The shaft of a 4 kW servo motor carries 107 N m peak at up to 2000 rpm, with 1764 N across its tip. From the mounting face, the tip lies 113 mm ahead and must give 110 mm of 42 h6 for a clamped coupling. Behind the face come a bearing of 45 mm bore from 6 to 31 mm, held by a circlip; magnet sleeves and balance rings bored 50 mm, from 44 to 192 mm, with a 14 × 9 × 125 key; a brake hub bored 40 mm from 196 to 224 mm, with a 12 × 8 × 22 key and a circlip; a bearing of 30 mm bore from 243 to 259 mm; a 21 mm hole in the bracket; and an encoder bore of 10 mm, from 276 to 296.5 mm. The rotor's air gap is 0.5 mm. Plan for 3,000 a year.

Every neighbour slides on from one end or the other, so the diameters rise from both ends to a single 56 mm collar between 31 and 44 mm. It stops the front bearing on one side and the first balance ring on the other.

The shaft is C45, turned from both ends and ground between centres, so all the seats share one axis. The sleeve seat is 50.05 mm for a press fit; the bearing journals have 0.01 mm of press, and the hub seat and tail are 0.02 mm under size to slide.

Bending peaks at the front circlip groove, 42.5 mm across: 1764 N × 119 mm gives 28 MPa, and 107 N m adds 7 MPa of shear. That leaves room for the groove's notch effect. The keyways are 5.5 and 5 mm deep. The tail ends at 290 mm, short of the encoder bore's end, so length errors do not load the encoder.

The part in CadQuery (millimetres):

```python
"""Shaft."""

import math
import cadquery as cq

LEAD_IN = 0.5
FRONT_BEARING, REAR_BEARING = (45, 100, 25), (30, 62, 16)
FRONT_BEARING_AT, REAR_BEARING_AT = 6, 243
FRONT_BEARING_END = FRONT_BEARING_AT + FRONT_BEARING[2]
REAR_BEARING_END = REAR_BEARING_AT + REAR_BEARING[2]
STACK_AT = 50
LAMINATIONS = 272
LAMINATION_T = 0.5
STACK_L = LAMINATIONS * LAMINATION_T
RING_T = 6
ROTOR_KEY, BRAKE_KEY = (14, 9, 125, 5.5), (12, 8, 22, 5)  # DIN 6885 A: width, height, length, depth in the shaft
SHAFT_D, SHAFT_TIP, SHAFT_USABLE = 42, 113, 110
COLLAR_D, SEAT_D, SEAT_PRESS, HUB_SEAT_D, NECK_D, TAIL_D = 56, 50, 0.05, 40, 20, 10
HUB_AT, HUB_L, TAIL_AT, TAIL_END = 196, 28, 274, 290
JOURNAL_PRESS, SLIP = 0.01, 0.02
CLIP_SLOT = 1.85
CLIP_DEPTH = 1.25

RING_AT = STACK_AT - RING_T
SHAFT_STEPS = [(SHAFT_D - 0.01, SHAFT_TIP - SHAFT_USABLE), (FRONT_BEARING[0] + JOURNAL_PRESS, -FRONT_BEARING_END), (COLLAR_D, -RING_AT), (SEAT_D + SEAT_PRESS, -HUB_AT),
               (HUB_SEAT_D - SLIP, -REAR_BEARING_AT), (REAR_BEARING[0] + JOURNAL_PRESS, -REAR_BEARING_END), (NECK_D, -TAIL_AT), (TAIL_D - SLIP, -TAIL_END)]
CLIP_GROOVES = [(FRONT_BEARING[0] - 2 * CLIP_DEPTH, -FRONT_BEARING_AT), (HUB_SEAT_D - 2 * CLIP_DEPTH, -HUB_AT - HUB_L - CLIP_SLOT)]  # diameter, lower z
KEYWAYS = [(ROTOR_KEY, SEAT_D, -STACK_AT - STACK_L / 2), (BRAKE_KEY, HUB_SEAT_D, -HUB_AT - HUB_L / 2)]
CENTRE_HOLE = (6, 60)


def shaft_profile():
    """Radius and z from the tip to the tail, with a lead-in on each outer corner."""
    points, z0 = [], SHAFT_TIP
    sizes = [0, *[d for d, _ in SHAFT_STEPS], 0]
    for k, (d, z1) in enumerate(SHAFT_STEPS):
        r = d / 2
        points += [(r - LEAD_IN, z0), (r, z0 - LEAD_IN)] if d > sizes[k] else [(r, z0)]
        points += [(r, z1 + LEAD_IN), (r - LEAD_IN, z1)] if d > sizes[k + 2] else [(r, z1)]
        z0 = z1
    return points


mouth = CENTRE_HOLE[0] / 2
deep = mouth / math.tan(math.radians(CENTRE_HOLE[1] / 2))
part = (
    cq.Workplane("XZ")
    .polyline([(0, SHAFT_TIP - deep), (mouth, SHAFT_TIP), *shaft_profile(), (mouth, -TAIL_END), (0, deep - TAIL_END)])
    .close()
    .revolve(360, (0, 0, 0), (0, 1, 0))
)
for d, z in CLIP_GROOVES:
    part = part.cut(cq.Workplane("XY", origin=(0, 0, z)).circle(d / 2 + 2).circle(d / 2).extrude(CLIP_SLOT))
for (width, _, length, depth), d, z in KEYWAYS:
    part = part.cut(cq.Workplane("ZX", origin=(0, d / 2 - depth, z)).slot2D(length, width).extrude(depth + 1))

result = part
```
